To shift a gearbox under water, a solenoid's 5 mm rod moves 5 mm, and this piece passes the movement to a dog on a parallel shaft 40.5 mm away, but must yield by up to 5 mm while the dog can't move. Measured along the rod from the outer face of its collar, which is 8.6 mm across and 3 mm long, the solenoid's body ends 6.5 mm behind, the dog's groove is centred 2.5 mm behind, and a clip can sit 33 mm ahead; a spring 8 mm across bears on the collar and gives 6.1 N at 20 mm long and 8.3 N at 15 mm. The groove is 4 mm wide, 21.6 mm across at its floor and 26 mm at its rim, the way to it leads through a slot of 31 × 11 mm, and 40,000 pieces are wanted a year.

The dog resists 40.5 mm to one side of the rod, so the danger is that the piece cocks and jams. A long guide prevents it. The sleeve bears on the collar at one end and on the rod at the other, 32.6 mm apart at rest. As the fork yields by 5 mm, the collar moves into the sleeve and leaves 27.6 mm, so it jams only above a friction of 27.6 / (2 × 40.5) = 0.34. Without its last 10 mm, a narrow nose, the limit would be 0.22.

Acetal slides well on wet steel and moulds in one piece. The sleeve's 8.5 mm bore houses the spring, which pushes the fork against the clip and yields when the dog is blocked. The bore widens toward its mouth and clears the collar throughout the 5 mm.

The blade is 3.7 mm thick, which leaves 0.3 mm in the groove, and 29 mm wide, which passes the slot. At 8.3 N, bending stresses it to about 8 MPa beside the sleeve. The prongs end in a wedge that finds the groove during assembly.

CAD program (build123d, mm):

```python
"""Fork. Hangs from the solenoid's rod, which is its z axis, into the dog's groove. Its sleeve slides on the rod's collar and end, and holds the spring."""

import math
from build123d import *

RIB = 2.2
DRAFT = 0.6
LEAD_IN = 0.4
LAND = 7
CORNER_R = 1
RIGHT, LEFT = -1, 1
SIDES = (RIGHT, LEFT)
RUNNING = 0.25
STROKE = 5
DOG_WAIST = 21.6
COIL_Z = 40.5
COIL_FRONT = -6.5
COIL_LONG = 31
ROD_D = 5
FORK_THICK, FORK_HALF, FORK_PRONG, FORK_BORE, FORK_CHEEK = 3.7, 14.5, 8, 8.5, 3
FORK_NOSE = 10  # lengthens the fork's guide on the plunger, so that the dog's load doesn't cock it
SELECTOR_SPRING_LONG = 20
CLIP_4 = (4, 9, 0.7)
COIL_REAR = COIL_FRONT - COIL_LONG
SELECTOR_SPRINGS_AT = (COIL_REAR - SELECTOR_SPRING_LONG, 0)  # places along the plunger: its tail's spring, and the fork's
PLUNGER_CLIPS = (SELECTOR_SPRINGS_AT[0] - CLIP_4[2], SELECTOR_SPRING_LONG + FORK_CHEEK + FORK_NOSE)


def lean(height, angle=DRAFT):
    return abs(height) * math.tan(math.radians(angle))


def shape(points, plane=Plane.XY, r=0):
    """A face through points, with its corners rounded to r."""
    face = Face(Wire.make_polygon([Vector(p) for p in points]))
    return plane * (face.fillet_2d(r, face.vertices()) if r else face)


def section_of(*points):
    """A half section (radius, z) to revolve about z."""
    return shape(points, Plane.XZ)


def post(x, y, d, root, tip, angle=DRAFT):
    """A drafted boss or cored hole along z: d across at its tip, wider at its root."""
    return Solid.make_cone(d / 2 + lean(tip - root, angle), d / 2, abs(tip - root), Plane((x, y, root), x_dir=(1, 0, 0), z_dir=(0, 0, tip - root)))


def bore(d, mouth, end, x=0, y=0, through=True, flat=None, land=LAND):
    """A seat with a lead-in at each open end. It is true to size over a land, and drafted from there outward. flat: a D bore."""
    way, middle = math.copysign(1, end - mouth), (mouth + end) / 2 if through else end
    flare = max(abs(middle - mouth) - LEAD_IN - land, 0)
    wall = [(LEAD_IN + lean(flare), mouth), (lean(flare), mouth + way * LEAD_IN), *[(0, middle - way * land)] * (flare > 0)]
    wall += [(grow, 2 * middle - z) for grow, z in wall[::-1]] if through else [(0, end)]
    hole = Solid.revolve(section_of((0, mouth), *[(d / 2 + grow, z) for grow, z in wall], (0, end)), 360, Axis.Z)
    if flat:
        hole -= Solid.extrude(Pos(0, d) * section_of((d, mouth), *[(flat + grow, z) for grow, z in wall], (d, end)), (0, -2 * d, 0))
    return Pos(x, y) * hole


gap, middle, tip, mouth = DOG_WAIST / 2 + RUNNING, -STROKE / 2, COIL_Z + FORK_PRONG, COIL_FRONT + 1
cheek = SELECTOR_SPRING_LONG + FORK_CHEEK
with BuildPart() as fork:
    with BuildSketch(Plane.XY.offset(middle)):
        half = [(0, 5.5), (COIL_Z - 16, FORK_HALF), (tip, FORK_HALF), (tip, gap + 1), (tip - 2, gap), (COIL_Z, gap)]
        Polygon(*[(x, -y) for x, y in half], *half[::-1], align=None)
        with Locations((COIL_Z, 0)):
            Circle(gap, mode=Mode.SUBTRACT)
    extrude(amount=FORK_THICK / 2, both=True, taper=DRAFT)
    with BuildSketch(Plane.XZ):  # the prongs end in a wedge
        for way in SIDES:
            Polygon((tip - 5, middle + way * FORK_THICK / 2), (tip, middle + way * 0.6), (tip, middle + way * FORK_THICK / 2), align=None)
    extrude(amount=FORK_HALF + 1, both=True, mode=Mode.SUBTRACT)
    add([post(0, 0, FORK_BORE + 2 * RIB + lean(cheek - middle) * 2 - lean(middle - mouth) * 2, middle, mouth), post(0, 0, FORK_BORE + 2 * RIB, middle, cheek)])
    add(post(0, 0, ROD_D + RUNNING + 2 * RIB, cheek, PLUNGER_CLIPS[1]))
    fillet(fork.edges().filter_by_position(Axis.Z, cheek - 0.1, cheek + 0.1).sort_by(SortBy.RADIUS)[0], CORNER_R)
    add([bore(FORK_BORE, mouth, SELECTOR_SPRING_LONG, through=False, land=1), bore(ROD_D + RUNNING, SELECTOR_SPRING_LONG, PLUNGER_CLIPS[1])], mode=Mode.SUBTRACT)

result = fork.part
```
